In a small humanoid, two faces that meet at a right angle must be tied together: at each shoulder the servo's carrier to the waist, and in each upper arm the carrier to the elbow's yoke.

- Datum: the line where the bracket's two outer faces would meet.
- First neighbour: bolt pattern centred 15 mm from that line.
- Second neighbour, the carrier: bolt pattern centred 23 mm from it, against the inner face of the other leg.
- Both patterns are an 8 mm bore with four M3 screws on a 14 mm circle, one pair in line with the leg. Only the carrier at the shoulder has a smaller middle hole, 4.2 mm; nothing goes through it.
- Worst load: a stalled servo, 1.27 N m, trying to open or close the angle.
- The bracket must stay slim: no more than 30 mm wide.
- 1,200 a year, for indoor use with frequent falls.

The load bends the corner itself, so the sheet's temper matters most. In a 25 mm strip of 2 mm sheet, the weakest section that takes the whole moment runs through the first screw hole: 1,270 / (21.8 × 2² / 6) = 87 MPa. Soft 6061 yields near 55 MPa, and hard 6061 cracks at a 2 mm inside radius. 5052-H32 bends to that radius and yields at 160 MPa or more.

One laser-cut strip with one bend is enough; a gusset would get in the way of the bolts. The legs are 30 and 35 mm long with round ends, which leaves at least 3.4 mm of metal beyond the outermost hole.

On the short leg, one screw hole starts 2.4 mm from the bend. It is drilled after bending so that it stays round. The bracket is then anodised black.

The part in CadQuery (millimetres):

```python
"""L bracket. The short leg lies on z = 0 toward +y, the long one stands on y = 0."""

import cadquery as cq

T = 2  # sheet
BEND_R = 2  # inside radius, the least that the sheet bears
STRAP = 25  # width of the strip
BORE = 8  # middle hole of the pattern
PCD = 14  # circle of the pattern's four screws
HOLE = 3.2  # close clearance for M3
AXIS_H = 13  # from the outside of the carrier's base to its servo's axis, which is in line with the middle of the elbow's yoke
L_LONG, L_SHORT = 35, 30
L_LONG_AT, L_SHORT_AT = 23, AXIS_H + T  # patterns, from the corner's outside


def strap(plane, length):
    """A strip from y = 0 with a round end."""
    return (
        cq.Workplane(plane)
        .moveTo(-STRAP / 2, 0)
        .lineTo(STRAP / 2, 0)
        .lineTo(STRAP / 2, length - STRAP / 2)
        .threePointArc((0, length), (-STRAP / 2, length - STRAP / 2))
        .close()
    )


def l_leg(plane, length, at):
    return (
        strap(plane, length)
        .center(0, at)
        .circle(BORE / 2)
        .polarArray(PCD / 2, 0, 360, 4)
        .circle(HOLE / 2)
    )


section = (
    cq.Workplane("YZ")
    .moveTo(0, L_LONG)
    .lineTo(0, BEND_R + T)
    .tangentArcPoint((BEND_R + T, -BEND_R - T))
    .lineTo(L_SHORT, 0)
    .lineTo(L_SHORT, T)
    .lineTo(BEND_R + T, T)
    .tangentArcPoint((-BEND_R, BEND_R))
    .lineTo(T, L_LONG)
    .close()
    .extrude(STRAP, both=True)
)

bracket = (
    l_leg("XY", L_SHORT, L_SHORT_AT)
    .extrude(T + BEND_R)
    .union(l_leg("XZ", L_LONG, L_LONG_AT).extrude(-T - BEND_R))
    .intersect(section)
)

result = bracket
```
